A toy construction robot needs one bracket that serves as chassis beam, cross beam, upright and face, 200,000 a year. Measured from its flat outer face, it offers three M4 points in a row at 10 mm pitch and an M4 point at each end, at right angles to the row, with the two outer end faces 31.4 mm apart; inside those ends it must take either a 10 mm wide bracket or a pivot barrel 8.8 mm across, each centred on the end's screw and clear of the row's inner face. As the chassis beam it sees 170 Nmm of bending across its flat at the middle point, and as the upright 220 Nmm at any point of the row, from 10 N down on the face; it is handled by children indoors with damp hands.

The bending decides the steel. A strip 10 wide and 0.8 thick with a 4.3 hole has 5.7 × 0.8²/6 = 0.61 mm³ left. DC01 may yield at 140 MPa, or 85 Nmm, so it fails; S355 begins to yield at its skin at 216 Nmm, 2% under the upright's 220, but a flat strip folds only at 1.5 times that, or 324. So it holds, with nothing in hand against a slight set.

The ends fold up as ears. Their holes lie 6.3 from the outer face, so a 10 mm bracket clears the web's inner face by 0.5 and the barrel by 1.1. The ears are 10.6 long, which leaves 2.15 of steel beyond the hole, and their ends are round so that no corner meets a child's hand.

At 200,000 a year a progressive die pays. The inside bends are tight at 0.7, so the steel is HC380LA, a cold-forming strip at least as strong as S355, and the blank lies along the strip and bends across the grain. The web's end holes stop 2 mm short of the bends and stay round. Tumbling takes off the burr, and nickel goes on after cutting to cover the edges.

CAD program (CadQuery, mm):

```python
"""Channel."""

import cadquery as cq

PITCH = 10
HOLE = 4.3  # ISO 273 fine clearance for M4
STRIP = 10
GAUGE = 0.8
BEND_R = 0.7
CHANNEL_SPAN = 31.4
CHANNEL_EAR_HOLE = 6.3
CHANNEL_EAR = 10.6
CHANNEL_HOLES = 3

span = CHANNEL_SPAN
ear = CHANNEL_EAR
ear_hole = CHANNEL_EAR_HOLE
holes = CHANNEL_HOLES

# Space between the ears, with the inside bend radii
inside = (
    cq.Workplane("XY", origin=(0, 0, GAUGE))
    .box(2 * STRIP, span - 2 * GAUGE, ear, centered=(True, True, False))
    .faces("<Z")
    .edges("|X")
    .fillet(BEND_R)
)

# Round-ended ear outline along the whole span, bent at the outside corners
bracket = (
    cq.Workplane("XZ")
    .moveTo(-STRIP / 2, 0)
    .lineTo(STRIP / 2, 0)
    .lineTo(STRIP / 2, ear - STRIP / 2)
    .threePointArc((0, ear), (-STRIP / 2, ear - STRIP / 2))
    .close()
    .moveTo(0, ear_hole)
    .circle(HOLE / 2)
    .extrude(span / 2, both=True)
    .faces("<Z")
    .edges("|X")
    .fillet(BEND_R + GAUGE)
    .cut(inside)
)

# Row of holes in the base
bracket = (
    bracket.faces("<Z")
    .workplane(origin=(0, 0, 0))
    .rarray(PITCH, PITCH, 1, holes)
    .hole(HOLE)
)

result = bracket
```
